- Seals the screw cap under a spray tank's outlet, where the pump draws.
- It lives in the cap, in a plain recess 48.4 mm across and 3 mm high behind an M48 × 1.5 thread. It must stay there when the cap is off.
- The neck presses on it with a raised bead, 42 mm across, 0.8 mm wide and 1 mm high. The neck's bore is 30 mm.
- Behind it, let into the cap's floor, lies a loose strainer disc of 38 mm. Its holes end 25.5 mm across. The gasket has to keep it in.
- Only the tank's head of liquid and slight suction act on it, but with solvents, pesticide and fertiliser for whole seasons.
- Tightened by hand.
- 300 a year, plus spares.

Pressure is low here and the chemistry is harsh, so the material decides: FKM, which bears solvents that swell common rubbers.

It is a flat ring, cut by laser from 2 mm sheet, with strong extraction, as hot FKM gives off toxic fumes; at this number a mould would buy nothing. The outside is 48.8 mm, 0.4 mm more than the recess. It is folded in past the thread, springs out behind it, and stays when the cap is taken off.

The bore is 29 mm. That covers the strainer's edge by 4.5 mm all round and holds the disc in place, yet leaves every hole free, as they end at 25.5 mm.

The thickness gives the bead something to sink into. A squeeze of 0.3 mm is 15 % of 2 mm, and under a bead only 0.8 mm wide a hand can reach it.

The model, in FreeCAD:

```python
"""Outlet gasket."""

import FreeCAD as App
import Part
from FreeCAD import Vector

STRETCH, GRIP = 1, 0.4  # by which the ring's bore is smaller than the neck's, and its outside larger than the recess
RUN_OUT = 0.4  # by which a thread's relief is wider than the thread
OUTLET = dict(bore=30, room=48 + RUN_OUT, gasket=2)  # M48 x 1.5
port = OUTLET

ring = Part.makeCylinder((port["room"] + GRIP) / 2, port["gasket"])
hole = Part.makeCylinder((port["bore"] - STRETCH) / 2, port["gasket"] + 2, Vector(0, 0, -1))
ring = ring.cut(hole)

result = ring
Part.show(result)
```
